- Job: ties a removable body panel down to the floor plate of a small robot.
- Panel: upright acrylic, 3 mm thick, with a round-ended slot of 10.2 x 4.2 mm, its long side level and its centre 7 mm above the floor plate. The lug stays on the panel for good.
- Floor plate: 3 mm thick. An M3 x 10 screw with a 0.5 mm washer comes up through it, 6 mm from the panel's inner face, and is undone at every battery change.
- Worst load: the robot hangs from one panel, 30 N upward.
- Room: 20 mm inward from the panel, 30 mm along it, 20 mm high.
- It sits behind clear plates, so it should not catch the eye.
- Fifty a year.

The screw is undone often, so the thread must be metal: a heat-set M3 insert in a hole 4 mm wide and 8 mm deep. The screw reaches 6.5 mm into it.

The panel joint is permanent, and acrylic cement welds ABS. Transparent ABS filament, printed solid, gives a block that bonds and stays discreet.

The joint face is 24 x 14 mm. With the screw 6 mm away, 30 N bends the joint with 180 N mm, or 180 / (24 x 14² / 6) = 0.23 MPa, so the cement has ample area.

A peg of 10 x 4 x 3 mm fills the panel's slot and sets the height while the cement dries. Its tip has a 0.4 mm lead-in.

The block is 12 mm deep. Its two far corners are cut by 6 mm, which saves plastic where nothing pulls. It prints with the peg up, and the 45° cuts need no support.

CAD program (build123d, mm):

```python
"""Cover lug. Stands on the floor plate at y = 0, with y up; its face at z = 12 and the peg are solvent-welded to the panel."""

from build123d import *

SHEET = 3  # the panel's thickness, and so the peg's length
LEAD_IN = 0.4
INSERT_D = 4
INSERT_DEPTH = 8
COVER_LUG_W, COVER_LUG_L, COVER_LUG_H = 24, 12, 14  # along the panel, inward from it, and up
PEG_W = 10
PEG_H = 4
UP = (Align.CENTER, Align.CENTER, Align.MIN)


def insert_hole():
    """For a heat-set insert that goes in along +y from the origin."""
    with BuildPart() as hole:
        with Locations(Plane.ZX):
            Cylinder(INSERT_D / 2, INSERT_DEPTH, align=UP)
    return hole.part


with BuildPart() as lug:
    with Locations((0, COVER_LUG_H / 2)):
        Box(COVER_LUG_W, COVER_LUG_H, COVER_LUG_L, align=UP)
    chamfer(lug.edges().filter_by(Axis.Y).group_by(Axis.Z)[0], COVER_LUG_L / 2)
    with BuildSketch(Plane.XY.offset(COVER_LUG_L)):
        with Locations((0, COVER_LUG_H / 2)):
            SlotOverall(PEG_W, PEG_H)
    extrude(amount=SHEET)
    chamfer(lug.edges().group_by(Axis.Z)[-1], LEAD_IN)
    with Locations((0, 0, COVER_LUG_L / 2)):
        add(insert_hole(), mode=Mode.SUBTRACT)

result = lug.part
```
